The driven end of a mandrel bed needs a spindle between its reducer and its chuck. Distances count back from the face that the chuck's back plate bears on.

- Back plate: 80 mm centring bore, six M12 screws on a 125 mm circle.
- Flanged bearing unit, 80 mm bore, its inner ring from 37 to 119 mm, held by set screws.
- Drive hub on the reducer: 70.06 mm bore from 152 to 317 mm, with a keyway for a 20 × 12 × 140 mm key. The last 7 mm stay free for the reducer's pilot.
- Half a 2,000 kg mandrel, 9.8 kN, hangs 147 mm in front of the face.
- Torque: 2,200 N m steady up to 18 rpm, 5,500 N m peak; 30 rpm at most.
- 12 a year.

I turn the spindle in one piece from C45, so that nose and journal run true to each other. The journal is ground to 79.98 mm, to slide into the bearing. The mandrel bends it with 9.8 kN × 210 mm = 2,060 N m at the bearing, only 41 MPa.

The nose is a 160 mm flange, 16 mm thick, tapped M12 right through. A short 79.88 mm pilot centres the back plate. Six M12 screws of class 12.9 would clamp it with about 430 kN. With a friction of 0.15, at a radius of 62.5 mm, that holds about 4,000 N m: enough for the steady torque, but 1,500 N m short of the peak, at which the back plate would slip. So the nose is tapped for twelve on the same circle, which hold about 8,000 N m. Every second one meets a hole that the back plate has already. I ask its designer for six more like them, midway between; the joint bears the peak only with all twelve screws in.

Behind the journal the shaft steps down to 70 mm for the hub. The key seat is 7.5 mm deep, which leaves 4.5 mm of key in the hub. Peak torque presses there with 157 kN over 120 × 4.5 mm, or 291 MPa. That is close to what C45 bears, but it falls on the hub. Steady torque gives 116 MPa. The spindle's own seat, 7.5 mm deep, takes 175 MPa at peak torque.

CAD program (build123d, mm):

```python
"""Head spindle. z runs along its axis toward the chuck; the face that the back plate bears on lies at z = 32."""

import math
from typing import NamedTuple
from build123d import *

class Bolts(NamedTuple):
    """A pattern of screws of one thread."""
    d: int
    spots: tuple


def polar(r, angle):
    return r * math.cos(math.radians(angle)), r * math.sin(math.radians(angle))


def ring(d, count, pcd, start=0):
    return Bolts(d, tuple(polar(pcd / 2, start + 360 * k / count) for k in range(count)))


class Reducer(NamedTuple):
    """Sizes run back from the output face: the case flange lies between front and back."""
    body: int
    flange: int
    front: int
    back: int
    length: int
    output: int
    pilot: int
    case_bolts: Bolts
    output_bolts: Bolts
    sleeve: int
    ratio: float


class Key(NamedTuple):
    width: int
    height: int
    length: int
    seat: float = 3
    square: bool = False

    @property
    def room(self):
        """The round-ended seat that it lies in."""
        return self._replace(length=self.length + self.width * self.square, square=False)


class FlangeUnit(NamedTuple):
    """A spigoted flange bearing unit; heights count from the face that it is bolted to."""
    bore: int
    outer_ring: int
    flange: int
    flange_t: int
    bolts: Bolts
    spigot: int
    spigot_l: int
    height: int
    reach: float
    inner_ring_l: float


class Stock(NamedTuple):
    """A headstock or tailstock pedestal with its spindle nose."""
    length: int
    top_half: int
    top: int
    sole_z: int
    bearing: FlangeUnit
    nose_z: int
    nose: int
    nose_bolts: Bolts
    chuck: int
    chuck_l: int
    chuck_bolts: Bolts


HERE = Location()
FAR = Rot(90, 0, 0)
FRONT = Rot(0, 90, 0)
PITCH = {3: 0.5, 4: 0.7, 5: 0.8, 6: 1, 8: 1.25, 10: 1.5, 12: 1.75, 14: 2, 16: 2, 20: 2.5, 24: 3}
LEAD_IN = 0.5
SLIP = 0.06
PILOT_L = 5
J3_UNIT = Reducer(255, 295, 25, 50, 150, 225, 90, ring(10, 16, 277, 11.25), ring(12, 12, 170, 15), 60, 161)
J7_UNIT = J3_UNIT._replace(front=45, back=70, ratio=81)
UCFC216 = FlangeUnit(80, 140, 240, 18, ring(20, 4, 200, 45), 170, 16, 42, 67.3, 82.6)
SPINDLE_KEY = Key(20, 12, 140, 7.5)
BED_TOP = 375
SOLE_T = 20
HEADSTOCK = Stock(330, 140, 1146, BED_TOP + SOLE_T, UCFC216, 32, 160, ring(12, 12, 125), 296, 95, ring(12, 6, 250, 10))  # with six nose screws the back plate would slip at peak torque
NOSE_T = 16
HUB_L = 165
HUB_BORE = 70
J7_FACE = J7_UNIT.front - HEADSTOCK.length


def figure(outline, corner=0):
    """A flat outline through points, its corners rounded."""
    turns_left = sum(a[0] * b[1] - a[1] * b[0] for a, b in zip(outline, [*outline[1:], outline[0]])) > 0
    with BuildSketch() as flat:
        Polygon(*(outline if turns_left else outline[::-1]), align=None)
        if corner:
            fillet(flat.vertices(), corner)
    return flat.sketch


def slot(length, width):
    with BuildSketch() as flat:
        SlotOverall(length, width)
    return flat.sketch


def raised(sketch, z0, z1, at=HERE, mode=Mode.ADD):
    extrude(at * Pos(0, 0, z0) * sketch, z1 - z0, dir=Plane(at).z_dir, mode=mode)


def spun(outline, at=HERE, mode=Mode.ADD):
    """Revolves an outline of (radius, z) points."""
    revolve(at * FAR * figure(outline), Axis(at.position, Plane(at).z_dir), mode=mode)


def stepped(z, outside, inside=()):
    """The half section of a turned piece from z on, as steps of (diameter, z at the step's end), with every edge chamfered."""
    def side(steps):
        starts = [z, *(end for _, end in steps)]
        return [point for (d, end), start in zip(steps, starts) for point in ((d / 2, start), (d / 2, end))]

    points = side(outside) + side(inside or [(0, outside[-1][1])])[::-1]
    outline = []
    for before, here, after in zip([points[-1], *points], points, [*points[1:], points[0]]):
        come, go = Vector(here) - Vector(before), Vector(after) - Vector(here)
        if here[0] > 0 and come.cross(go).Z > 0 and min(come.length, go.length) > 2.4 * LEAD_IN:
            outline += [tuple(Vector(here) - come.normalized() * LEAD_IN)[:2], tuple(Vector(here) + go.normalized() * LEAD_IN)[:2]]
        else:
            outline.append(here)
    return outline


def drilled(spots, d, depth, at=HERE, above=0):
    with Locations(*[at * Pos(x, y, (above - depth) / 2) for x, y in spots]):
        Cylinder(d / 2, depth + above, mode=Mode.SUBTRACT)


def tapped(bolts, depth, at=HERE, through=False):
    drilled(bolts.spots, bolts.d, depth, at)
    if not through:
        drilled(bolts.spots, bolts.d - PITCH[bolts.d], depth + 2 * PITCH[bolts.d], at)


def keyseat(d, key, z):
    raised(slot(key.room.length, key.width), 0, key.seat + 1, key_place(d, key, z), Mode.SUBTRACT)


def key_place(d, key, z):
    return Pos(d / 2 - key.seat, 0, z) * FRONT


def nose_steps(stock):
    return [(stock.bearing.bore - SLIP / 3, stock.nose_z - NOSE_T), (stock.nose, stock.nose_z), (stock.nose / 2 - 2 * SLIP, stock.nose_z + PILOT_L)]


SPINDLE_KEY_Z = J7_FACE + HUB_L - SPINDLE_KEY.length / 2 - 9

with BuildPart() as spindle:
    spun(stepped(J7_FACE + PILOT_L + 2, [(HUB_BORE, J7_FACE + HUB_L), *nose_steps(HEADSTOCK)]))
    keyseat(HUB_BORE, SPINDLE_KEY, SPINDLE_KEY_Z)
    tapped(HEADSTOCK.nose_bolts, NOSE_T, Pos(0, 0, HEADSTOCK.nose_z), through=True)

result = spindle.part
```
